Please design the tray that carries the pumps under the front of a crop-spraying drone. X points forward, z = 0 is the flat underside of the frame.

- Posts for 4.2 mm tapping screws from below: (138, ±70) and (268, ±95).
- Four pumps: M3 threads at x = 188 and 238, y = ±22 and ±66. With pad and elbows they stand 52 mm high.
- Flow meter: M3 at (273, ±34).
- Their manifold takes a 12 mm hose from below at (164, 0).
- A camera, 40 wide and 24 high, looks forward. It has two M3 threads 28 apart and a lead in the middle of its back.
- Two 3 mm lamp leads arrive from the front at y = ±36, z = −10.

The nose fairing comes down to z = −29 ahead of x = 310. Leg sockets begin at y = ±117, and the tank ends at x = 116. Below the frame hang two M4 nuts at (291, ±62), with bolt ends down to z = −7.5, and two M5 button heads at (307, ±33). The contents weigh 1.3 kg and see 12 g on landing. Expect sun, leaks and hosing. 20,000 a year.

All the pumping gear should come off as one unit, so the tray is a tub that holds it below the rim. At 66 mm deep with a 2.5 mm floor, it leaves 63.5 − 52 = 11.5 mm over the elbows.

It is moulded in ASA, which stands sunlight. The walls lean 3° for draft and the edges are rounded to 8 mm. The side walls stand at ±114 mm, just inside the leg sockets, and the front corners are cut off so that the screw ears fit outside them, and the frame's M4 nuts too, with 0.5 mm to spare. The tray itself weighs about 0.2 kg, so landing puts (1.3 + 0.2) × 9.81 × 12 = 177 N on four ears. The load lies toward the front, so each front ear takes about 60 N. Its screw stands 7.4 mm from the wall, which bends the ear, 13 mm wide and 2.5 mm thick, with 60 × 7.4 × 6 / (13 × 2.5²) = 33 MPa; ASA yields at about 45 MPa.

The floor has the pump and meter holes, a 16 mm way for the hose and two 8 mm drains, all formed by the mould. Holes in the front wall lie across the mould's opening, so they are drilled. The camera sits 47 mm down that wall: its top, near z = −35, passes under the nose.

CAD program (build123d, mm):

```python
"""Pump tray."""

import functools
import math
from build123d import *

Z = Vector(0, 0, 1)
BOTH = (1, -1)
CUT = Mode.SUBTRACT


def sin(angle):
    return math.sin(math.radians(angle))


def cos(angle):
    return math.cos(math.radians(angle))


def tan(angle):
    return math.tan(math.radians(angle))


def pair(x, y):
    return [(x, y), (x, -y)]


def hole(at, along, d, depth, **more):
    return dict(at=tuple(at), along=tuple(along), d=d, depth=depth, **more)


def facet(point, heading, lean):
    """The plane of a facet: a point on it, the way it faces about Z, and how far it looks up."""
    return Plane(point, (-sin(heading), cos(heading), 0), (cos(heading) * cos(lean), sin(heading) * cos(lean), sin(lean)))


RIB_Y = 113
FRONT_POSTS = {(138, 70): 0, (138, -70): 0, (268, 95): 219, (268, -95): 141}  # each with the heading from the post to the tray's wall, in degrees
TRAY_WALL = 2.5
COVER_EDGE = 8
EAR = 2.5
TRAY_DEPTH = 66
PUMP_TRAY_FACETS = (((300, 0, 0), 0, -3), ((146, 0, 0), 180, -3), ((0, RIB_Y + 1, 0), 90, -3), ((235, 124, 0), 39, -3),
                    ((0, 0, -TRAY_DEPTH), 0, -90), ((0, 0, 20), 0, 90))
LAMP_SPOTS = [(36, -45), (-36, -45)]
LAMP_LEAD_DOWN = 10
CAMERA_DOWN, CAMERA_SCREW_Y = 47, 14
PUMP_X = 213
PUMPS_Y = (-66, -22, 22, 66)
PUMP_SCREW_X = 25
METER_X, METER_SCREW_Y, MANIFOLD_X = 273, 34, 164
CAMERA_SEAT = facet(*PUMP_TRAY_FACETS[0]).location * Pos(0, -CAMERA_DOWN)


def spot(place, x=0, y=0, z=0):
    return (place * Pos(x, y, z)).position


def way(place, direction):
    return spot(place, *direction) - place.position


PUMP_TRAY_HOLES = ([hole(spot(CAMERA_SEAT), way(CAMERA_SEAT, -Z), 8, 6)]
                   + [hole(spot(CAMERA_SEAT, s * CAMERA_SCREW_Y), way(CAMERA_SEAT, -Z), 3.4, 5) for s in BOTH]
                   + [hole(spot(CAMERA_SEAT, u, CAMERA_DOWN - LAMP_LEAD_DOWN), way(CAMERA_SEAT, -Z), 8, 6) for u, v in LAMP_SPOTS])


def outline(points, plane=Plane.XY, radius=0):
    """A sketch of straight sides, with its corners rounded."""
    if sum(a[0] * b[1] - b[0] * a[1] for a, b in zip(points, [*points[1:], points[0]])) < 0:
        points = points[::-1]
    with BuildSketch(plane) as sketch:
        Polygon(*points, align=None)
        if radius:
            fillet(sketch.vertices(), radius)
    return sketch.sketch


def boss(at, d, height, draft=0, along=Z, mode=Mode.ADD):
    """A round boss, or a cored hole, that narrows by its draft."""
    base = Plane(at, z_dir=along)
    add(Solid.make_cone(d / 2, d / 2 - height * tan(draft), height, base) if draft else Solid.make_cylinder(d / 2, height, base), mode=mode)


def drill(holes):
    """Drilled holes with their points; threads stand at the major diameter."""
    for h in holes:
        r, top = h.get("ream", h["d"]) / 2, h.get("tap", 0) / 2
        mouth = [(top, 0), (top, h["tap_depth"]), (r, h["tap_depth"])] if top else [(r, 0)]
        if "countersink" in h:
            mouth = [(h["countersink"] / 2, 0), (r, h["countersink"] / 2 - r)]
        half = outline([(0, 0), *mouth, (r, h["depth"]), (0, h["depth"] + 0.6 * r)], Plane.XZ).face()
        add(Plane(h["at"], z_dir=h["along"]) * Solid.revolve(half, 360, Axis.Z), mode=CUT)


@functools.cache
def facetted(facets, edge, inset=0):
    """A body bounded by facets and their mirror images across XZ, with all edges rounded; with inset, the room inside a wall."""
    core = Solid.make_box(1200, 1200, 1200, Plane((-600, -600, -600)))
    for (x, y, z), heading, lean in facets:
        for side in BOTH if heading % 180 else (1,):
            core = core.split(facet((x, side * y, z), side * heading, lean).offset(-edge), Keep.BOTTOM)
    return core.solid().offset_3d(None, edge - inset).solid()


def ears(posts, z, up):
    """Screw ears round a rim."""
    for (x, y), heading in posts.items():
        with BuildSketch(Plane.XY.offset(z)) as ear:
            with Locations(Pos(x, y) * Rot(0, 0, heading) * Pos(7, 0)):
                SlotCenterToCenter(14, 13)
            with Locations((x, y)):
                Circle(2.3, mode=CUT)
        extrude(ear.sketch, up * EAR)


blank = False

with BuildPart() as part:
    add(facetted(PUMP_TRAY_FACETS, COVER_EDGE))
    ears(FRONT_POSTS, 0, -1)
    add(facetted(PUMP_TRAY_FACETS, COVER_EDGE, TRAY_WALL), mode=CUT)
    split(bisect_by=Plane.XY, keep=Keep.BOTTOM)
    for x, y in [(PUMP_X + s * PUMP_SCREW_X, y) for y in PUMPS_Y for s in BOTH] + pair(METER_X, METER_SCREW_Y):
        boss((x, y, -TRAY_DEPTH), 3.4, TRAY_WALL, mode=CUT)
    for y, d in ((0, 16), (44, 8), (-44, 8)):  # the suction hose's way and two drains
        boss((MANIFOLD_X, y, -TRAY_DEPTH), d, TRAY_WALL + 1, mode=CUT)
    if not blank:
        drill(PUMP_TRAY_HOLES)

result = part.part
```
